- Job: closes one end of a mower's round motor housing, holds a wheel gearmotor inside it and supports the shaft.
- Datum: the housing's end face; z points out to the wheel.
- Housing: bore about 49 mm, widened to 52 near the mouth for a 48.5 × 2 O-ring. Four sockets for 3.5 mm screws on a 63 mm circle, at 45°; they reach out to 71 across.
- Gearmotor: 42 across, face at z 0, pilot 22 × 1.9, four M4 holes on a 35 mm circle, at 0°. The screws must stay tight, and a bonded seal under each head, 7 across and 1 thick, keeps water out of the housing.
- Shaft: 10 mm, with a 6800 bearing (10 × 19 × 5) and a 10 × 22 × 7 lip seal. The turning wheel hub starts at z 18.
- Load: 6 N m of torque, and up to 80 N across the shaft at z 18.
- Mud and spray outside. 8,000 a year.

Bearing, seal and motor must share one axis, so one moulding of PA6-GF30 holds all three.

A spigot enters the housing and leaves a 1.7 mm gap for the 2 mm O-ring. The plate is 3 mm thick and 73 across. The torque puts 6/(4 × 0.0315) = 48 N on each outer screw.

The bearing sits at z 3 to 8, pressed in from the motor's side, where eight crush ribs take up the moulding's tolerance. That puts it 12.5 mm from the wheel load, so the gearbox's own bearings don't carry that load alone. A shoulder parts it from the seal, which goes in from outside. The nose ends at z 16.5, 1.5 mm short of the hub.

Plastic creeps under a screw head, so the motor's holes are 5.54 mm, a press fit for 5.6 mm metal sleeves that carry the clamp load. Flat seats are cut into the nose's rounded root for the sleeves' heads.

The model, in CadQuery:

```python
"""Motor flange."""

import math
import cadquery as cq

DRAFT = math.tan(math.radians(0.6))
WALL = 3  # the plate
CORNER_R = WALL / 2
CLEAR = {2.9: 3.2, 3.5: 3.9, 4.2: 4.6}
TUBE_END = 118
GUARD_R = 37
FLANGE_PCD = 63
LIMITER_D, LIMITER_GRIP, LIMITER_HEAD = 5.6, 0.06, (7.2, 0.8)
GEARBOX_D = 42
GEARBOX_PCD = 35
SEAT_D = 22
RIB_GRIP = 0.3
CRUSH_RIBS = 8
PILOT_R = SEAT_D / 2 + 0.15
AXLE_BEARING, AXLE_BEARING_AT = (10, 19, 5), 3  # 6800
HUB_AT = 136


def turned(*profile):
    """A body of revolution about z, from points (radius, z)."""
    return cq.Workplane("XZ").polyline(profile).close().revolve(360, (0, 0, 0), (0, 1, 0))


def circle_of(radius):
    """A filter for the circular edges of one radius."""
    return lambda e: e.geomType() == "CIRCLE" and abs(e.radius() - radius) < 1e-3


def crush_ribs(d, floor, mouth):
    """The ribs that grip a bearing in a moulded seat, each with a lead-in."""
    r, way = 0.6, math.copysign(1, mouth - floor)
    one = turned((0, floor), (r, floor), (r, mouth - 1.5 * way), (r - RIB_GRIP, mouth - 0.6 * way), (0, mouth - 0.6 * way)).val()
    return cq.Workplane("XY").polarArray((d - RIB_GRIP + 2 * r) / 2, 10, 360, CRUSH_RIBS).eachpoint(lambda at: one.moved(at))


FLANGE_NOSE = HUB_AT - TUBE_END - 1.5
SPIGOT_ROOT_R = 0.8  # as much as the O-ring leaves room for

seat, small, nose = SEAT_D / 2, AXLE_BEARING[1] / 2, FLANGE_NOSE
step = AXLE_BEARING_AT + AXLE_BEARING[2]
flange = (
    turned((PILOT_R, 0), (GEARBOX_D / 2 + 0.3, 0), (GEARBOX_D / 2 + 0.4, -7), (23.6, -7), (24.2, -6.2), (24.3, 0), (GUARD_R - 0.6, 0), (GUARD_R - 0.5, WALL), (seat + 2.7, WALL),
           (seat + 2.5, nose), (seat + 0.5, nose), (seat, nose - 0.5), (seat, nose - 7), (small - 1.2, nose - 7), (small - 1.2, step), (small, step), (small, AXLE_BEARING_AT), (small + 0.5, 2), (PILOT_R, 2))
    .edges().filter(circle_of(24.3)).fillet(SPIGOT_ROOT_R)
    .edges().filter(circle_of(seat + 2.7)).fillet(CORNER_R)
    .union(crush_ribs(AXLE_BEARING[1], step, AXLE_BEARING_AT - 0.5))
)

# flat seats for the heads of the limiters
head_r = (LIMITER_HEAD[0] + 0.2) / 2
head = cq.Solid.makeCone(head_r, head_r + CORNER_R * DRAFT, CORNER_R, pnt=cq.Vector(0, 0, WALL))
flange = flange.cut(cq.Workplane("XY").polarArray(GEARBOX_PCD / 2, 0, 360, 4).eachpoint(lambda at: head.moved(at)))

for d, pcd, start in ((LIMITER_D - LIMITER_GRIP, GEARBOX_PCD, 0), (CLEAR[3.5], FLANGE_PCD, 45)):
    flange = flange.cut(cq.Workplane("XY").polarArray(pcd / 2, start, 360, 4).circle(d / 2).extrude(WALL))

result = flange
```
